We need one short frame rail that serves in ten places of a press bench, so twenty a year. It always runs front to back between two members whose faces are 440 mm apart. These are 40 mm square, with slots 8.2 mm wide between 4.5 mm lips and 21 mm wide behind them, and a 7 mm key hole on the rail's axis.

The hardest place is under a lift. Measured from the front end, the lift's foot plate is held by M6 screws at 96 and 284 mm on the rail's centre line. It breathes through two 6.6 mm holes at 151 and 229 mm, which the rail must not block. The lift presses down with up to 273 N, centred at 190 mm. In four other places the rail carries the table, with M6 screws at 55 and 407 mm.

Ten places with different screw positions are best served by a part that has none of its own. A 440 mm length of 40 mm slotted 6063-T6 profile takes slot nuts wherever a neighbour wants them. Its open top slot also lets the foot plate breathe.

The only machining after the saw is an M8 thread, 18 mm deep, in the core at each end. The screws there hook into the neighbours' slots and are tightened through their key holes. Nothing ends against this rail's sides, so it needs no key holes itself.

Taken as a point load, 273 N at 190 mm from one end gives 273 × 190 × 250 / 440 = 29.5 N m. The profile's four corners alone offer about 45,000 mm⁴, so the stress is 13 MPa.

CAD program (build123d, mm):

```python
"""Inner rail."""

import math
from collections import namedtuple
from functools import cache
from build123d import *

TAP_DRILL = {3: 2.5, 4: 3.3, 5: 4.2, 6: 5, 8: 6.8, 10: 8.5, 12: 10.5}
PROFILE = 40
HALF = PROFILE / 2
FRONT_Y = HALF
MIDDLE_Y = 500
SLOT_W, SLOT_LIP, SLOT_DEEP, SLOT_ROOM, SLOT_RIB = 8.2, 4.5, 12.2, 21, 1.5
PROFILE_WALL, PROFILE_R, PROFILE_HUB, PROFILE_CORE, KEY_HOLE = 1.5, 4, 4.4, TAP_DRILL[8], 7
END_TAP = 18
Member = namedtuple("Member", "length across_x across_y taps")  # key holes along its own x and y; tapped depth at each end
BOTH = (END_TAP, END_TAP)
INNER_L = MIDDLE_Y - FRONT_Y - PROFILE
INNER_RAIL = Member(INNER_L, (), (), BOTH)


def at(origin, z=(0, 0, 1), x=None):
    """A place whose own z, and if given x, point these ways."""
    return Location(Plane(origin, x_dir=x if x is not None else (0, 1, 0) if abs(Vector(z).X) > 0.9 else (1, 0, 0), z_dir=z))


def drilled(places, d, depth=None):
    with Locations(*places):
        Hole(d / 2, depth)


def slot_outline():
    """The slot on the +y side; the corner chambers and the webs between the slots keep the profile light."""
    room, floor = SLOT_ROOM / 2, HALF - SLOT_DEEP
    lip, web = SLOT_W / 2 + 2.6, SLOT_RIB / math.sqrt(2)
    half = [(SLOT_W / 2, HALF + 1), (SLOT_W / 2, HALF - SLOT_LIP), (lip, HALF - SLOT_LIP), (lip, HALF - PROFILE_WALL),
            (room, HALF - PROFILE_WALL), (room, room + web), (PROFILE_HUB, PROFILE_HUB + web), (SLOT_W / 4, floor)]
    return [(-x, y) for x, y in half] + half[::-1]


@cache
def profile_section():
    inner, outer = SLOT_ROOM / 2 + PROFILE_WALL, HALF - PROFILE_WALL
    with BuildSketch() as section:
        RectangleRounded(PROFILE, PROFILE, PROFILE_R)
        Circle(PROFILE_CORE / 2, mode=Mode.SUBTRACT)
        with PolarLocations(0, 4):
            Polygon(*slot_outline(), align=None, mode=Mode.SUBTRACT)
        with GridLocations(inner + outer, inner + outer, 2, 2):
            RectangleRounded(outer - inner, outer - inner, PROFILE_R - PROFILE_WALL, mode=Mode.SUBTRACT)
    return section.sketch


@cache
def frame_member(m):
    """A length of profile along z, tapped M8 for its end screws, with key holes to reach those of its neighbours."""
    with BuildPart() as member:
        extrude(profile_section(), amount=m.length)
        if m.across_x or m.across_y:
            drilled([at((HALF, 0, z), (1, 0, 0)) for z in m.across_x] + [at((0, HALF, z), (0, 1, 0)) for z in m.across_y], KEY_HOLE, PROFILE + 1)
        for z, depth in zip((0, m.length), m.taps):
            if depth:
                drilled([Pos(0, 0, z)], 8, depth)
    return member.part


result = frame_member(INNER_RAIL)
```
